- Closes a mower's wheel gearbox on the wheel side and carries the wheel shaft's main bearing.
- Datum: x from the wheel axis toward the motor, z from the motor's mounting face toward the wheel.
- Bearing 24 × 5 mm at x 0, z 30.5–35.5; up to 144 N radial, and it must locate the shaft both ways. A 17.5 mm collar turns above it. The wheel hub starts at z 38.
- Output gear on the shaft, under the cover: 46.8 mm across, top at z 26.5; its 19.6 mm hub rises to the bearing's inner ring.
- Gear pins: 3 mm at x 70.5 (top z 23) and 51.6 (z 29), 4 mm at x 30 (z 29.7). Gears on them end at z 14, 19 and 26.5 and need 0.4 mm end play.
- Housing rim: in plan 27 mm radius round x 0 and 19.3 mm round x 87, joined by straight flanks, which leave the larger round at 6.5° to x and meet the smaller in a crease at (80, ±18); z 23.5 to x 50, falling to 13 at x 71, with an inner lip 2.3 mm high.
- Alignment hole 3.06 mm at (24.5, −20), and a slot at (98, 9.5); mouths at z 26.5 and 18.
- 2.9 mm screws at (−23.7, ±19.9), (16, ±22), (102, 0). The housing's bosses for them end at z 23.5, the last at z 16.
- Wet grass and dirt. 60,000 a year.

The bearing must be held from both sides, yet a closed pocket cannot be moulded in one pull. I mould a 1.2 mm rim upright round the seat and swage it hot over the outer ring, where it laps 1 mm. A shoulder backs the ring on the other side. The material is PBT-GF30, which keeps the seat's size outdoors.

Above the bearing the opening is 18 mm, leaving 0.25 mm round the collar for grease to keep dirt out. The boss ends at z 37.5, half a millimetre short of the hub. The deck follows the gears down its ramp with 2 mm walls, and the skirt laps outside the housing's lip.

Bosses end 0.4 mm above each gear and guide the pins in holes 0.12 mm over size. Two 3 mm dowels are moulded on, 11 mm long and tapering to 2 mm, so that they find their holes before anything else meets.

The model, in FreeCAD:

```python
"""Cover."""

import FreeCAD as App
import Part
from FreeCAD import Vector
from math import acos, atan, cos, degrees, pi, radians, sin, tan

FACE_Z = 57.5  # how far the body in under() reaches below z 0
WALL = 2
SIDE_WALL = 2.3
RIB = 1.2
DRAFT = 0.75
LEAD_IN, INSIDE_R = 0.4, 0.6
STAGES = [(0.5, 54), (0.7, 42), (0.9, 36), (1.25, 36)]  # module and teeth of the stage's wheel
PINION_TEETH = 12
CENTRES = [module * (teeth + PINION_TEETH) / 2 for module, teeth in STAGES]
THIRD_X = CENTRES[3]
SECOND_X = THIRD_X + CENTRES[2]
FIRST_X = SECOND_X + CENTRES[1]
MOTOR_X = FIRST_X + CENTRES[0]
AXLES = [(FIRST_X, 3, 22, 1, 14), (SECOND_X, 3, 28, 1, 19), (THIRD_X, 4, 20, 9.7, 26.5)]  # x, d, length, foot of the pin, pinion_top
PIN_SLIP = 0.12
PIN_GUIDE = 4  # length that the cover guides
END_PLAY = 0.4
PIN_BOSS_WALL = 2
OUTPUT_R, END_R, FLANK_ANGLE, CREASE_R = 27, 19.3, 6.5, 3
EAR_REACH = 31
EAR_ANGLE = 140
EAR_CORE_AT, EAR_CORE_D = 27.3, 2
WAIST_SCREW, END_SCREW_X = (16, 22), MOTOR_X + 15
EAR_SCREW = (EAR_REACH * cos(radians(EAR_ANGLE)), EAR_REACH * sin(radians(EAR_ANGLE)))
TOP_SCREWS = [(x, side * y) for x, y in (EAR_SCREW, WAIST_SCREW) for side in (-1, 1)]
SEAM_HIGH, SEAM_LOW = 23.5, 13
SEAM = (SEAM_HIGH, SEAM_LOW, 50, 71)  # high, low, start, end
DECK_HIGH, DECK_LOW, DECK_START, DECK_END = 29, 20.5, 57.5, 74.5
DECK = (DECK_HIGH, DECK_LOW, DECK_START, DECK_END)
RAMP_BLEND = 10
DOWEL_D = 3
DOWEL_LENGTH = 11
DOWEL_LAND = 3.5
DOWEL_TIP_D = 2
LIP_T = 1.2
LIP_PLAY = 0.2
DOWELS = [(24.5, -20, DECK_HIGH - WALL), (98, 9.5, DECK_LOW - WALL)]  # x, y and level of the cover's ceiling
SKIRT_OUT, COVER_EAR_R = 1.2, 3.7
FIELD_Z, FIELD_EDGE = 31.5, 1.5  # the raised field over the gears
FIELD_R, FIELD_THIRD_R, FIELD_END_R, SCALLOP_R = 24, 15, 9.2, 4
LOW_FIELD_Z, LOW_FIELD_R = 24.5, 10
STAMP_X, STAMP_R, STAMP_H = 44.3, 6.3, 0.3
BOSS_R, BOSS_Z, BOSS_EDGE = 15.5, 37.5, 2.5
COLLAR_GAP = 0.25  # packed with grease, ahead of the bearing's seal
CLEARANCE_D = 3.4
SCREW_BOSS_R = 3
END_SCREW_Z, COUNTERBORE_D = 18, 6.2
BEARING_D, BEARING_WIDTH, BEARING_Z = 24, 5, 30.5  # 6802-2RS C3
BEARING_PRESS = 0.05  # of the full round seat, on the diameter
BEARING_LAND, BEARING_RELIEF = 1.3, 0.5
SWAGE_LAP, SWAGE_WALL, SWAGE_T = 1, 1.2, 1.4  # the cover's rim that is turned hot over the main bearing: its lap on the ring, and its thickness before and after
SEAT_D = 17.5
Z_AXIS = Vector(0, 0, 1)


def slope(height, angle=DRAFT):
    return height * tan(radians(angle))


def turned(body, angle):
    return body.rotated(Vector(0, 0, 0), Z_AXIS, angle)


def peg(x, y, z, r, height, angle=DRAFT):
    """A drafted round of radius r at level z, which narrows over its height (downward if that is negative)."""
    way = 1 if height > 0 else -1
    return Part.makeCone(r, r - slope(abs(height), angle), abs(height), Vector(x, y, z), Vector(0, 0, way))


def funnel(x, y, z, r):
    """The lead-in at the mouth of a hole of radius r that runs up from level z."""
    return Part.makeCone(r + LEAD_IN, r - LEAD_IN, 2 * LEAD_IN, Vector(x, y, z))


def revolved(*points):
    """A section (radius, level) revolved about Z."""
    section = Part.makePolygon([Vector(r, 0, z) for r, z in points + points[:1]])
    return Part.Face(section).revolve(Vector(0, 0, 0), Z_AXIS, 360)


def boss(x, z, r, depth):
    """A drafted boss on the case's middle line that hangs from level z, with a radius at its root."""
    body = revolved((0, 1), (r + 1, 1), (r + 1, 0), (r, 0), (r - slope(depth), -depth), (0, -depth))
    root = [e for e in body.Edges if abs(e.CenterOfMass.z) < 1e-4 and abs(e.Length - 2 * pi * r) < 1e-3]
    return body.makeFillet(INSIDE_R, root).translated(Vector(x, 0, z))


def slot(x0, x1, z, r, height):
    """A drafted slot between centres x0 and x1, of radius r at level z, which narrows over its height."""
    outlines = []
    for level, end_r in ((z, r), (z + height, r - slope(height))):
        a, b = Vector(x0, end_r, level), Vector(x0, -end_r, level)
        c, d = Vector(x1, -end_r, level), Vector(x1, end_r, level)
        outlines.append(Part.Wire([
            Part.Arc(a, Vector(x0 - end_r, 0, level), b).toShape(),
            Part.LineSegment(b, c).toShape(),
            Part.Arc(c, Vector(x1 + end_r, 0, level), d).toShape(),
            Part.LineSegment(d, a).toShape(),
        ]))
    return Part.makeLoft(outlines, True, True)


def rounded(body, r):
    """A body with the edges of its upper end rounded."""
    top = max(e.CenterOfMass.z for e in body.Edges)
    return body.makeFillet(r, [e for e in body.Edges if e.CenterOfMass.z > top - 1e-3])


def case_plan(z, grow):
    """The case's outline at level z, grow larger than the housing at the seam: two rounds and two straight flanks."""
    r, end_r, crease_r, a = OUTPUT_R + grow, END_R + grow, CREASE_R - grow, radians(FLANK_ANGLE)
    b = a - acos((r + crease_r - MOTOR_X * sin(a)) / (end_r + crease_r))
    start = Vector(r * sin(a), r * cos(a), z)
    # The crease between flank and end round is rounded about this centre
    centre = Vector(MOTOR_X + (end_r + crease_r) * sin(b), (end_r + crease_r) * cos(b), z)
    p1, p2, p3 = [centre - Vector(crease_r * sin(t), crease_r * cos(t), 0) for t in (a, (a + b) / 2, b)]
    start_m, p1_m, p2_m, p3_m = [Vector(p.x, -p.y, p.z) for p in (start, p1, p2, p3)]
    return Part.Wire([
        Part.Arc(start, Vector(-r, 0, z), start_m).toShape(),
        Part.LineSegment(start_m, p1_m).toShape(),
        Part.Arc(p1_m, p2_m, p3_m).toShape(),
        Part.Arc(p3_m, Vector(MOTOR_X + end_r, 0, z), p3).toShape(),
        Part.Arc(p3, p2, p1).toShape(),
        Part.LineSegment(p1, start).toShape(),
    ])


def case_body(z0, z1, grow):
    """The drafted prism of case_plan, which narrows from level z0 to level z1."""
    return Part.makeLoft([case_plan(z, grow + slope(SEAM_HIGH - z)) for z in (z0, z1)], True, True)


def under(ramp, lift=0, shift=0):
    """All that lies below a ramped level of the case, raised by lift and moved by shift toward the motor."""
    high, low, start, end = ramp
    left, right, bottom = -3 * OUTPUT_R, 2 * MOTOR_X, -FACE_Z
    points = [(left, bottom), (right, bottom), (right, low + lift), (end + shift, low + lift),
              (start + shift, high + lift), (left, high + lift), (left, bottom)]
    side = Part.Face(Part.makePolygon([Vector(x, -3 * OUTPUT_R, z) for x, z in points]))
    region = side.extrude(Vector(0, 6 * OUTPUT_R, 0))
    bends = [e for e in region.Edges if abs(e.CenterOfMass.y) < 1e-3 and left + 1 < e.CenterOfMass.x < right - 1]
    return region.makeFillet(RAMP_BLEND, bends)


def ears(z, r, height):
    """The two screw ears at the output end."""
    ear = slot(2 * OUTPUT_R - EAR_REACH, EAR_REACH, z, r, height)
    return [turned(ear, side * EAR_ANGLE) for side in (-1, 1)]


def ribs(z, depth, x, start, end, angles):
    """Drafted ribs that hang from level z and run outward from the axis at x."""
    outlines = []
    for level, inset in ((z, 0), (z - depth, slope(depth))):
        x0, x1, y = start + inset, end - inset, RIB / 2 - inset
        outlines.append(Part.makePolygon([Vector(x0, -y, level), Vector(x1, -y, level), Vector(x1, y, level),
                                          Vector(x0, y, level), Vector(x0, -y, level)]))
    rib = Part.makeLoft(outlines, True, True)
    return [turned(rib, angle).translated(Vector(x, 0, 0)) for angle in angles]


def fields(z, height, grow):
    """The three rounds that make up the cover's raised field."""
    return (peg(0, 0, z, FIELD_R + grow, height),
            peg(THIRD_X, 0, z, FIELD_THIRD_R + grow, height),
            slot(2 * THIRD_X - SECOND_X, SECOND_X, z, FIELD_END_R + grow, height))


def low_field(z, height, grow):
    return slot(FIRST_X - LOW_FIELD_R, FIRST_X, z, LOW_FIELD_R + grow, height)


def cover_room():
    """The room inside the skirt, one wall under the deck and its ramp."""
    ramp_angle = degrees(atan((DECK_HIGH - DECK_LOW) / (DECK_END - DECK_START)))
    room = case_body(SEAM_LOW - 1, DECK_HIGH, LIP_T - SIDE_WALL + LIP_PLAY)
    room = room.common(under(DECK, -WALL, -slope(WALL, ramp_angle / 2))).Solids[0]
    # Upper edges of the walls, without the lines that cross the ceiling
    edges = [e for e in room.Edges if e.BoundBox.ZMin > SEAM_LOW and e.BoundBox.XLength > 0.01]
    return room.makeFillet(INSIDE_R, edges)


def cover_shell():
    """The cover without the rim round its bearing seat."""
    roof_z = FIELD_Z - WALL

    # Deck with its ramp, and the skirt that laps over the housing's lip and closes on its rim all round
    cover = case_body(SEAM_LOW - 1, DECK_HIGH + 1, SKIRT_OUT)
    cover = cover.fuse(ears(SEAM_HIGH, COVER_EAR_R, DECK_HIGH + 1 - SEAM_HIGH)).removeSplitter()
    cover = cover.common(under(DECK))
    cover = cover.cut(under(SEAM))

    # Raised fields over the gears, the shaft boss and a low round pad
    for field, edge in zip(fields(SEAM_HIGH + 1, FIELD_Z - SEAM_HIGH - 1, 0), (FIELD_EDGE + 0.8, FIELD_EDGE, FIELD_EDGE)):
        cover = cover.fuse(rounded(field, edge)).removeSplitter()
    cover = cover.fuse(rounded(low_field(DECK_LOW - 1, LOW_FIELD_Z - DECK_LOW + 1, 0), FIELD_EDGE)).removeSplitter()
    cover = cover.fuse(rounded(peg(0, 0, FIELD_Z, BOSS_R, BOSS_Z - FIELD_Z), BOSS_EDGE)).removeSplitter()
    cover = cover.fuse(peg(STAMP_X, 0, FIELD_Z, STAMP_R, STAMP_H, 30)).removeSplitter()
    for x, y in TOP_SCREWS[2:]:
        cover = cover.cut(peg(x, y, FIELD_Z, SCALLOP_R, DECK_HIGH - FIELD_Z))

    # Room, which follows the outside at one wall's distance
    cover = cover.cut(cover_room())
    for field in fields(DECK_LOW, roof_z - DECK_LOW, -WALL - 0.3):
        cover = cover.cut(rounded(field, INSIDE_R))
    cover = cover.cut(rounded(low_field(SEAM_LOW, LOW_FIELD_Z - WALL - SEAM_LOW, -WALL), INSIDE_R))
    pocket = slot(2 * (OUTPUT_R - 1) - EAR_CORE_AT, EAR_CORE_AT, SEAM_HIGH, EAR_CORE_D / 2,
                  DECK_HIGH - SEAM_HIGH - WALL - INSIDE_R - 0.1)
    for side in (-1, 1):
        cover = cover.cut(turned(pocket, side * EAR_ANGLE))

    # Seat of the 6802 bearing, under a lip that runs close to the shaft's collar
    seat_r, seat_top = (BEARING_D - BEARING_PRESS) / 2, BEARING_Z + BEARING_WIDTH
    cover = cover.fuse(ribs(roof_z, 0.8 * WALL, 0, seat_r + 2 * SWAGE_WALL, FIELD_R - WALL + 0.3, range(90, 271, 45))).removeSplitter()
    lip_r = SEAT_D / 2 + COLLAR_GAP
    cover = cover.cut(revolved((0, roof_z), (seat_r, roof_z), (seat_r, seat_top), (seat_r - BEARING_LAND, seat_top),
                               (seat_r - BEARING_LAND, seat_top + BEARING_RELIEF), (lip_r, seat_top + BEARING_RELIEF),
                               (lip_r, BOSS_Z - LEAD_IN), (lip_r + LEAD_IN, BOSS_Z), (0, BOSS_Z)))

    # Bosses that guide the gear pins and set the gears' end play
    for (x, d, length, foot, pinion_top), base in zip(AXLES, (LOW_FIELD_Z - WALL, roof_z, roof_z)):
        face_z = pinion_top + END_PLAY
        cover = cover.fuse(boss(x, base, d / 2 + PIN_BOSS_WALL, base - face_z)).removeSplitter()
        if base - face_z > 2 * WALL:
            cover = cover.fuse(ribs(base, 2 * WALL, x, 2.5, FIELD_END_R - 0.7, (90, 270))).removeSplitter()
        hole_r, depth = (d + PIN_SLIP) / 2, foot + length + END_PLAY - face_z
        cover = cover.cut(Part.makeCylinder(hole_r, depth, Vector(x, 0, face_z)))
        if depth > PIN_GUIDE:
            cover = cover.cut(peg(x, 0, face_z, hole_r + slope(depth - PIN_GUIDE), depth - PIN_GUIDE))
        cover = cover.cut(funnel(x, 0, face_z, hole_r + slope(max(depth - PIN_GUIDE, 0))))

    # Dowels
    r = DOWEL_D / 2
    pointed = revolved((0, 0), (r + LEAD_IN, 0), (r, -LEAD_IN), (r, -DOWEL_LAND), (DOWEL_TIP_D / 2, LEAD_IN - DOWEL_LENGTH),
                       (DOWEL_TIP_D / 2 - LEAD_IN, -DOWEL_LENGTH), (0, -DOWEL_LENGTH))
    cover = cover.fuse([pointed.translated(Vector(*dowel)) for dowel in DOWELS]).removeSplitter()

    # Screw bosses: two in the waist, and one sunk at the motor end
    bosses = [peg(x, y, DECK_HIGH - WALL, SCREW_BOSS_R + 0.1, SEAM_HIGH + WALL - DECK_HIGH) for x, y in TOP_SCREWS[2:]]
    bosses.append(peg(END_SCREW_X, 0, DECK_LOW - WALL, COUNTERBORE_D / 2 + 1.6, END_SCREW_Z - DECK_LOW))
    cover = cover.fuse(bosses).removeSplitter()
    cover = cover.cut(peg(END_SCREW_X, 0, DECK_LOW, COUNTERBORE_D / 2, END_SCREW_Z - DECK_LOW))
    for x, y, z, depth in [*[(*p, DECK_HIGH, DECK_HIGH - SEAM_HIGH) for p in TOP_SCREWS], (END_SCREW_X, 0, END_SCREW_Z, WALL)]:
        cover = cover.cut(peg(x, y, z - depth, CLEARANCE_D / 2, depth))
    return cover


def swaged_rim():
    """The rim as it lies over the main bearing's outer ring"""
    seat_r, lap_r = (BEARING_D - BEARING_PRESS) / 2, BEARING_D / 2 - SWAGE_LAP
    roof_z, foot_z = FIELD_Z - WALL, BEARING_Z - SWAGE_T
    return revolved((lap_r, BEARING_Z), (seat_r, BEARING_Z), (seat_r, roof_z), (seat_r + SWAGE_WALL, roof_z),
                    (seat_r + SWAGE_WALL, foot_z), (lap_r, foot_z))


result = cover_shell().fuse(swaged_rim()).removeSplitter()
Part.show(result)
```
